The frame of a two-person saddle and its backrest, for a hire cart that stands outdoors. 400 a year.
- It rests on two steel plates, each 238 mm wide and 40 mm deep, and is welded to them. The front plate's middle is 523 mm ahead of the rear one's.
- Saddle pan: 234 × 510 mm, its front edge 547 mm ahead of the rear plate's middle.
- The backrest leans 8° and starts 78 mm behind the rear plate's middle. Its steel plate is 234 mm wide and reaches from 74 to 416 mm up the back.
- An armrest's tube, 70 × 20 mm, joins each side of the back 204 mm up.
- Riders: 1,500 N on the saddle, doubled by bumps; 600 N against the backrest, 318 mm up.
- Nothing sharp may face passengers behind or beside it.

One tube can be both saddle frame and backrest, which puts no weld at the bend where the back is loaded most. It starts at the middle of the front, runs along one side, up the back, over the top and down the other side. Its two ends meet 2 mm apart and are welded shut, which also keeps water out.

The sides stand 228 mm apart on centres, under the edges of pan and back plate. The front bar passes beneath the pan's front edge.

I take S355 tube of 25 × 3 mm, with a section modulus of 1,020 mm³. The doubled saddle load, spread between the plates, gives each side 3,000 × 523 / 16 = 98 N m, or 96 MPa. The push on the backrest bends each upright with 600 × 318 / 2 = 95 N m, or 93 MPa.

All bends have a 50 mm radius, twice the tube's diameter, so one bending tool does the whole hoop and every outer corner is round.

The part in build123d (millimetres):

```python
"""Seat hoop. y runs rearward and z up; the rear plate's middle lies at x = 0, y = 1110, and the upper faces of both plates at z = 490."""

import math
from build123d import *

def sind(angle):
    return math.sin(math.radians(angle))


def cosd(angle):
    return math.cos(math.radians(angle))


X = Vector(1, 0, 0)
SEAT_D, SEAT_WALL, SEAT_X, SEAT_R, FOOT_Z, FOOT_T = 25, 3, 114, 50, 484, 6
SEAT_FRONT = 556
SEAT_Z = FOOT_Z + FOOT_T + SEAT_D / 2
BACK_LEAN, BACK_H = 8, 416
BACK = Plane((0, 1188, SEAT_Z), x_dir=X, z_dir=(0, -cosd(BACK_LEAN), sind(BACK_LEAN)))
SEAT_SIDE = [(1, SEAT_FRONT, SEAT_Z), (SEAT_X, SEAT_FRONT, SEAT_Z), *(tuple(BACK.from_local_coords((SEAT_X, up, 0))) for up in (0, BACK_H))]
SEAT_HOOP = [*SEAT_SIDE, *((-x, y, z) for x, y, z in SEAT_SIDE[::-1])]
points = SEAT_HOOP
radius = SEAT_R
d = SEAT_D
wall = SEAT_WALL
holes = ()

with BuildPart() as part:
    with BuildLine() as path:
        FilletPolyline(*points, radius=radius)
    with BuildSketch(Plane(points[0], z_dir=Vector(points[1]) - Vector(points[0]))):
        Circle(d / 2)
        Circle(d / 2 - wall, mode=Mode.SUBTRACT)
    sweep(path=path.wire())
    for bore, place, depth in holes:
        with Locations(place):
            Cylinder(bore / 2, depth, mode=Mode.SUBTRACT)

result = part.part
```
